We need the lower bearing of a self-closing refrigerator door. The door weighs about 20 kg (196 N) and turns through 120° on a fixed steel pin, 11.8 mm in diameter. The bearing sits in an 18 mm reamed hole in a 6 mm steel plate under the door and must stay there when the door is lifted off.

Take the plate's underside as datum. The pin's collar, 19 mm across, has its top face 2 mm below it, and the whole door stands on that collar. The pin reaches 18.5 mm above the datum. Above the plate the door leaves a round space 18.2 mm wide, which ends 22 mm above the datum. Below it, a stop screw's head comes within 19 mm of the axis.

The pin pushes sideways with 38 N in use and 560 N when the door is held against its stop. The closer gives only 2.9 N m, so friction must stay low. Rinse water may drip here, and nobody will oil it. We build 2,000 doors a year, with one bearing each.

The bearing has to carry the door's weight, guide the pin and cost the closer little torque, without oil. I turn it from acetal, which runs dry on steel and does not rust. With friction of 0.2 the collar takes 196 N × 0.2 × 7.75 mm = 0.3 N m of the closer's 2.9 N m.

- **Flange:** 2 mm thick, to fill the gap between plate and collar. At 24 mm across it covers the whole 19 mm collar.
- **Body:** 18.09 mm in an 18 mm hole, so it is a press fit and needs no other fixing. The last 2 mm taper to lead it in.
- **Bore:** 12 mm. Pressing closes it by about 0.1 mm, which still leaves about 0.1 mm of play on the 11.8 mm pin.
- **Length:** 16 mm above the flange. At the stop, if only the 6 mm inside the plate carries, the pressure is 560 N / (12 × 6 mm²) = 8 MPa, which acetal bears easily.

The model, in CadQuery:

```python
"""Bush."""

import cadquery as cq

PIN_D = 12
BUSH_D = 18
BUSH_L = 16
BUSH_FLANGE = 2

SEAT = BUSH_D / 2 + 0.045  # pressed into the stop plate's reamed hole; the door stands on its flange
BUSH_PROFILE = [(PIN_D / 2, -BUSH_FLANGE), (12, -BUSH_FLANGE), (12, 0), (SEAT, 0), (SEAT, BUSH_L - 2), (SEAT - 0.6, BUSH_L), (PIN_D / 2, BUSH_L)]

result = cq.Workplane("XZ").polyline(BUSH_PROFILE).close().revolve(360, (0, 0, 0), (0, 1, 0))
```
